- Ends a vapour chimney in a diffusion pump, lets the vapour through to the top jet and carries the jet's cap.
- Chimney: aluminium tube, 101.6 mm outside, 97.6 bore. The plug sits on its end.
- Cap: flat inside to a 48.5 mm radius, then a skirt falling at 30° to the axis. It rests on the plug.
- Ring nozzle between the plug's rim and the skirt: 3 mm.
- Vapour opening: at least 1,500 mm² in all, evenly spread, so that the nozzle sets the flow.
- A 10 mm rod passes through the middle. A spring round it presses cap and plug down with 128 N cold, and with up to 208 N as the warming chimney and jets outgrow the rod by 5 mm.
- 270 °C, high vacuum, washed in solvent.
- 60 a year.

Three jobs share one axis here, so I turn the plug from a single piece of 6061, which machines well and expands with an aluminium chimney.

A 6 mm thick flange, 101.6 mm across like the tube, sits on the chimney's end. Below it a 97.2 mm spigot reaches 10 mm into the bore and centres the plug with 0.4 mm of play.

The cap rests on a 24 mm boss whose height sets the nozzle. At 10 mm, the gap from rim to skirt is 10 × sin 30° − 2.3 × cos 30° = 3.0 mm. The spring's 208 N at most on that boss is only about 0.57 MPa.

Six 20 mm holes on a 31 mm radius open 1,885 mm². The nozzle has about 980 mm², so it sets the flow and the holes do not. The middle is bored 10.5 mm for the rod.

The part in build123d (millimetres):

```python
"""Orifice plug, drawn upside down: z = 0 is the boss's face, on which the cap rests, and the spigot points up."""

from math import radians, tan
from build123d import *

SKIRT_A = 30
SKIRT_H = 38
CHIMNEY_D = 101.6
TOP_GAP = 10
ORIFICE_SEAT = 16
ORIFICE_L = 26
ORIFICES = (31, 6, 20)
ORIFICE = [(12, 0), (12, TOP_GAP), (CHIMNEY_D / 2, TOP_GAP), (CHIMNEY_D / 2, ORIFICE_SEAT), (48.6, ORIFICE_SEAT), (48.6, ORIFICE_L - 1), (47.6, ORIFICE_L)]
TOP_CAP = [(5.25, 0), (48.5, 0), (48.5 + SKIRT_H * tan(radians(SKIRT_A)), SKIRT_H)]


def turned(outside, inside=None):
    """Revolves rows of (radius, height), both listed upward."""
    inside = inside or [(0, outside[0][1]), (0, outside[-1][1])]
    with BuildPart() as p:
        with BuildSketch(Plane.XZ):
            Polygon(*outside, *inside[::-1], align=None)
        revolve(axis=Axis.Z)
    return p.part


r, n, d = ORIFICES
with BuildPart() as p:
    add(turned(ORIFICE))
    Hole(TOP_CAP[0][0])
    with PolarLocations(r, n):
        Hole(d / 2)

result = p.part
```
